A gantry loader's beam sits on a short upright neck, welded in a T. This part stiffens the corner between them, in pairs on both sides of the neck.

- Neck: 150 mm square tube, standing on a flange that reaches 62.5 mm beyond the neck's side and has corners of 10 mm radius.
- Beam: tube 150 wide, 180 high, 6 wall. Its underside lies 230 mm above the flange's top.
- The flats of neck and beam end 63 mm from the middle plane; the parts stand 55 mm from it.
- A pan under the beam begins 485 mm from the neck's side.
- Worst bending moment at the neck: 5 kN m, from the loaded ram braking at full reach.
- Indoors, in coolant mist; painted with the beam.
- 480 a year.

The beam can carry the moment by itself: 5,000,000 N mm / 204,000 mm³ = 25 MPa. What needs help is the corner, where the neck would otherwise load the beam's thin underside along one line. So the gusset is long and tapers away.

It is 6 mm S235 plate, as thick as the beam's wall, laser cut and welded to neck, flange and beam. It fills the 230 mm height at the neck and runs 470 mm along the beam, 15 short of the pan. There it ends in a 20 mm edge, which gives the weld something to finish on.

Square corners at the neck would sit where the neck's own welds to flange and beam run: they would interrupt those welds, or be held off by them, by up to 6 mm. So both corners are cut off at 45 degrees, 10 mm along each edge. That clears a fillet weld with legs of 6 mm, the thickness of the neck's wall, by 2.8 mm.

On the flange it stops at 52.5 mm, 10 short of the edge, which leaves the weld room to go round its end. Three round holes of 60, 40 and 30 mm take out 0.2 kg. They shrink with the taper and leave at least 20 mm of plate to every edge.

The model, in CadQuery:

```python
"""Gusset."""

import cadquery as cq

CORNER = 10
PLATE_T = 20
POST_W = 150
COLUMN_TOP = 2050
FLANGE_W = 275
BEAM_TOP = 2500
BEAM_H = 180
GUSSET_T = 6
GUSSET_L = 470
GUSSET_TIP = 20
GUSSET_SNIPE = 10  # off both corners at the neck, where the neck's own welds pass
GUSSET_HOLES = [(95, 125, 60), (235, 175, 40), (348, 195, 30)]
NECK_LOW = COLUMN_TOP + 2 * PLATE_T

high = BEAM_TOP - BEAM_H - NECK_LOW
gusset = (
    cq.Workplane("XY")
    .polyline([(0, GUSSET_SNIPE), (GUSSET_SNIPE, 0), ((FLANGE_W - POST_W) / 2 - CORNER, 0), (GUSSET_L, high - GUSSET_TIP), (GUSSET_L, high),
               (GUSSET_SNIPE, high), (0, high - GUSSET_SNIPE)])
    .close()
    .extrude(GUSSET_T / 2, both=True)
)
for x, y, d in GUSSET_HOLES:
    gusset = gusset.cut(cq.Workplane("XY").center(x, y).circle(d / 2).extrude(GUSSET_T, both=True))

result = gusset
```
